When a model truck lands hard, its shock absorbers must stop before the piston rod's rubber bellows is crushed.

Measured up the 3 mm stainless rod, from the top face of the rod end at its foot:

- The rod end's face is 5.4 mm across.
- The shock body's underside, anodised aluminium with a 3.1 mm hole for the rod, stands at 22 mm at rest. It must stop after 13 mm of travel.
- The bellows surrounds the rod with a bore of 6.4 mm at the foot and at least 7.8 mm from 0.5 mm up, and folds to a length of 8.5 mm.
- Stopping load: 180 N, as a blow.
- The piece must stay at the foot of the rod by itself.
- Grit and damp get in; −10 to 40 °C. 8,000 a year.

Travel fixes the length: 22 − 13 = 9 mm, which also leaves the folded bellows 0.5 mm.

A plain sleeve on the rod does the job. Its 4.9 mm outside stays within the rod end's face and clear of the rubber. Inside its chamfer, the ring that meets the shock body measures π/4 x (4.7² − 3.1²) = 9.8 mm², so 180 N gives 18 MPa. Acetal carries that easily, doesn't swell in the damp and won't mark the anodised face as a metal sleeve would. A rubber one would squash and let the bellows be pinched.

The bore is reamed to 2.95 mm, so the sleeve grips the 3 mm rod and can't rattle up and down. The rod end below takes the blow.

It is turned from bar, drilled, reamed and parted off. A mould would gain little on so simple a sleeve.

CAD program (CadQuery, mm):

```python
"""Bump stop."""

import cadquery as cq

BUMP_STOP = 9
SHOCK_ROD = 3

outside = 4.9
bore = SHOCK_ROD - 0.05
long = BUMP_STOP

result = (
    cq.Workplane("XY")
    .circle(outside / 2)
    .extrude(long)
    .faces("<Z or >Z")
    .edges()
    .chamfer(0.1)
    .cut(cq.Workplane("XY").circle(bore / 2).extrude(long))
)
```
